The face of a soccer robot has a dark panel round its camera. The panel lies in a rebate 1.35 mm deep in the head's curved front shell. Heights are from the head's tilt axis: the rebate runs from 55 to 146 mm, is 94 mm wide at the bottom, measured between sharp corners that are then rounded to a 34 mm radius, and widens until it wraps round both sides of the 143 mm wide head, back to 58 mm in front of the axis. A lip on the shell, about 3 mm wide, frames the rebate; it stands 2 mm forward of the head's curve and runs out at the sides. The camera's face is 124 x 29 mm with round ends, centred at 120 mm and 95 mm in front of the axis; its view must stay free. It carries no load, but falls will knock it. 200 a year.

What people see is the surface, and it has to carry on the head's double curve. At the sides it meets the shell without a step; in front it lies 2 mm behind the lip that frames it. The visor therefore takes its outside from the head's own shape and is 1.3 mm thick, which leaves 0.05 mm in the rebate for adhesive. All round the edge there is a gap of at least 0.4 mm, so it drops in without trimming.

The camera looks through a slot with round ends, 0.8 mm larger than its face on every side and opening slightly outward, so no edge cuts into the view. Being open, the slot also puts no second pane before the lenses. Black resin, printed face up, gives a dark front with no supports on the visible side. Much of that front lies within 5° of the layers, so layers of 0.05 mm show as terraces over 0.5 mm wide; it is wet-sanded and polished before it is glued in. The shell behind backs the thin panel against knocks.

The model, in CadQuery:

```python
"""Visor."""

import math
import cadquery as cq

DRAFT = 1.2
CORE_DRAFT = 0.6
HEAD_ROWS = [(26, -31, 31, -80, -12, 3, -26), (40, -48, 48, -89, 10, (2.4, 3.4), -26), (62, -61, 61, -94, 33, (2.6, 4), -26), (88, -69, 69, -97, 49, (3, 5.5), -26), (112, -71.5, 71.5, -98, 56, (3, 7), -26),
             (193, -71.5, 71.5, -99.5, 56, (2.8, 6.5), -26)]
HEAD_CROWN = 62
VISOR_T = 1.3
VISOR_TOP = 146
VISOR_LOW = 55
VISOR_BACK = -58
CAMERA = (124, 26, 29)
CAMERA_Y = -69
CAMERA_Z = 120


def section(x, y0, y1, z0, z1, n, mid, slope):
    """The front half of the outline across X at x: y0 to y1 wide at height mid, down to z0. n: (above, below), 2 an ellipse, 6 nearly square. It leans in from mid by slope."""
    y, half, high, power = (y0 + y1) / 2, (y1 - y0) / 2, z0 - mid, n[1]
    lean, turns = min(slope * abs(high), 0.6 * half), [k * math.pi / 400 for k in range(401)]
    rise = [abs(math.sin(t)) ** (2 / power) if 0 < k < 400 else 0 for k, t in enumerate(turns)]
    fine = [cq.Vector(x, y + (half - lean * r) * math.copysign(abs(math.cos(t)) ** (2 / power), math.cos(t)), mid + high * r) for t, r in zip(turns, rise)]
    run = [0]
    for a, b in zip(fine, fine[1:]):
        run.append(run[-1] + (b - a).Length)
    points = [fine[0]]
    for k in range(1, 12):
        s = run[-1] * k / 12
        i = sum(r <= s for r in run) - 1
        points.append(fine[i] + (fine[i + 1] - fine[i]) * ((s - run[i]) / (run[i + 1] - run[i])))
    points.append(fine[-1])
    ways = [cq.Vector(0, -lean, way * high).normalized() * (run[-1] / 12) for way in (1, -1)]
    curve = cq.Edge.makeSpline(points, tangents=ways, parameters=list(range(13)), scale=False)
    return cq.Wire.assembleEdges([curve, cq.Edge.makeLine(cq.Vector(x, y0, mid), cq.Vector(x, y1, mid))])


def domed(row, depth):
    """Rows that close an end over depth, and grow round toward the tip."""
    x, y0, y1, z0, z1, n, mid = row
    y = (y0 + y1) / 2
    return [(x + depth * (1 - math.sqrt(1 - f * f)), y + (y0 - y) * f, y + (y1 - y) * f, mid + (z0 - mid) * f, mid + (z1 - mid) * f, tuple(2 + (v - 2) * f ** 9 for v in n), mid)
            for f in (0.08, 0.2, 0.3, 0.4, 0.5, 0.6, 0.7, 0.8, 0.87, 0.93, 0.98, 1)]


def even(rows):
    """Rows at even steps, on curves that pass through the given ones and never overshoot them."""
    flat = [(*r[:5], *(r[5] if isinstance(r[5], tuple) else (r[5], r[5])), r[6]) for r in rows]
    steps = [math.hypot(b[0] - a[0], max(abs(v - u) for u, v in zip(a[1:5], b[1:5]))) for a, b in zip(flat, flat[1:])]
    rates = [[(v - u) / h for u, v in zip(a, b)] for a, b, h in zip(flat, flat[1:], steps)]
    slopes = [rates[0], *([2 * p * q / (p + q) if p * q > 0 else 0 for p, q in zip(a, b)] for a, b in zip(rates, rates[1:])), rates[-1]]
    out, count = [], min(max(round(sum(steps) / 11), 20), 40)
    for i in range(count):
        s, k = i * sum(steps) / (count - 1), 0
        while k < len(steps) - 1 and s > steps[k]:
            s, k = s - steps[k], k + 1
        t, h = s / steps[k], steps[k]
        r = [(1 + 2 * t) * (1 - t) ** 2 * a + t * (1 - t) ** 2 * h * p + t * t * (3 - 2 * t) * b + t * t * (t - 1) * h * q for a, b, p, q in zip(flat[k], flat[k + 1], slopes[k], slopes[k + 1])]
        out.append((*r[:5], (r[5], r[6]), r[7]))
    return out


def inset(rows, wall):
    """Rows that lie wall inside the given ones, measured square to the skin."""
    out = []
    for k, row in enumerate(rows):
        a, b = rows[max(k - 1, 0)], rows[min(k + 1, len(rows) - 1)]
        angles = [math.atan2((b[i] - a[i]) * (1 if i % 2 else -1), b[0] - a[0]) for i in range(1, 5)]
        sink = wall * sum(math.sin(t) for t in angles) / 4
        steps = [(wall - sink * math.sin(t)) / math.cos(t) for t in angles]
        out.append((row[0] - sink, *(row[i + 1] + s * (-1 if i % 2 else 1) for i, s in enumerate(steps)), *row[5:]))
    return out


UPRIGHT = cq.Location(cq.Plane(origin=(0, 0, 0), xDir=(0, 0, 1), normal=(0, 1, 0)))


def skull(wall=0.0):
    """The front half of the head, a smooth upright solid through its rows, or wall inside them."""
    rows = even(HEAD_ROWS[:-1] + domed(HEAD_ROWS[-1], -HEAD_CROWN)[::-1])
    rows = inset(rows, wall) if wall else rows
    near = [(rows[max(k - 1, 0)], rows[min(k + 1, len(rows) - 1)]) for k in range(len(rows))]
    steep = [min(math.hypot(1, (b[2] - a[2]) / (b[0] - a[0])), 6) for a, b in near]
    wires = [section(*r, math.tan(math.radians(DRAFT)) * s).moved(UPRIGHT) for r, s in zip(rows, steep)]
    return cq.Workplane(obj=cq.Solid.makeLoft(wires))


def visor_prism(play=0):
    """The visor's front outline as a prism that widens toward -y."""
    depth = 60
    points = [(-47 + play, VISOR_LOW + play), (47 - play, VISOR_LOW + play), (80, 112 + 2 * play), (80, VISOR_TOP - play), (-80, VISOR_TOP - play), (-80, 112 + 2 * play)]
    shape = cq.Wire.makePolygon([cq.Vector(x, y, 0) for x, y in points], close=True)
    shape = shape.fillet2D(34, cq.Workplane(obj=shape).vertices("<Y").vals())
    wide = shape.offset2D(depth * math.tan(math.radians(CORE_DRAFT)), "intersection")[0]
    back = cq.Location(cq.Plane.named("XZ", (0, VISOR_BACK - play, 0)))
    front = back * cq.Location(cq.Vector(0, 0, depth))
    return cq.Workplane(obj=cq.Solid.makeLoft([shape.moved(back), wide.moved(front)], True))


def camera_window(play=0.5):
    """The camera's slot, which widens toward -y."""
    width, _, high = CAMERA
    depth = 40
    spread = play + depth * math.tan(math.radians(CORE_DRAFT))
    return (
        cq.Workplane("XZ", origin=(0, CAMERA_Y, CAMERA_Z))
        .slot2D(width + 2 * play, high + 2 * play)
        .workplane(offset=depth)
        .slot2D(width + 2 * spread, high + 2 * spread)
        .loft(ruled=True)
    )


result = skull().intersect(visor_prism(0.4)).cut(skull(VISOR_T)).cut(camera_window())
```
